A fan unit of about 130 g turns at 22,000 rpm inside a window cleaning robot, which should stay below 70 dB(A). Four lugs hold it, and each needs a part that keeps it from touching anything hard.
- Datum: the lug's top face, z = 0; mm.
- The lug is 4 thick in all, with a hole Ø7.
- A fixed plastic post, Ø5 at its top, stands in the middle of the hole and ends at z 1.3.
- A steel washer, Ø8, is screwed down on the post's end and keeps the lug from lifting.
- The fan stands on a foam ring, 3 thick and squeezed to 2; under the lugs themselves is air.
- The part is pushed in by hand from above, after the lugs are in place.
- Damp, warm air.
- Four per robot, 240,000 a year.

The lug could touch the post sideways and the washer upward, so the pad is a top hat that covers both. Silicone stays soft in warm, damp air, and the shape is simply pressed from a charge in a mould parted under the flange.

The sleeve fills the space between post and hole: bore 5 mm, outside 7 mm, 4 mm long like the lug. Its tip tapers by 0.3 mm so that a finger can push it in.

The flange is 1.5 mm thick, but the washer stops on the post at 1.3 mm. With the lug at its drawn height, every pad is therefore squeezed by 0.2 mm, however hard the screw is driven. The foam under the fan yields too, so the true squeeze depends on both. At 10 mm across, the flange reaches 1 mm past the washer all round, so steel never meets the lug.

The model, in CadQuery:

```python
"""Damping pad. A top hat that lines a lug, so that the fan touches nothing hard. The flange's underside lies on z = 0."""

import cadquery as cq

WALL = 2  # each of the lug's two layers
SMALL = dict(boss=5)
PAD_D = 7
PAD_FLANGE_D = 10
PAD_FLANGE_T = 1.5

bore = SMALL["boss"] / 2
pad = (
    cq.Workplane("XZ")
    .polyline(
        [
            (bore, -2 * WALL),
            (PAD_D / 2 - 0.3, -2 * WALL),
            (PAD_D / 2, 0.5 - 2 * WALL),
            (PAD_D / 2, 0),
            (PAD_FLANGE_D / 2, 0),
            (PAD_FLANGE_D / 2, PAD_FLANGE_T),
            (bore, PAD_FLANGE_T),
        ]
    )
    .close()
    .revolve(360, (0, 0, 0), (0, 1, 0))
    .faces(">Z")
    .edges(cq.selectors.RadiusNthSelector(-1))
    .fillet(0.5)
)

result = pad
```
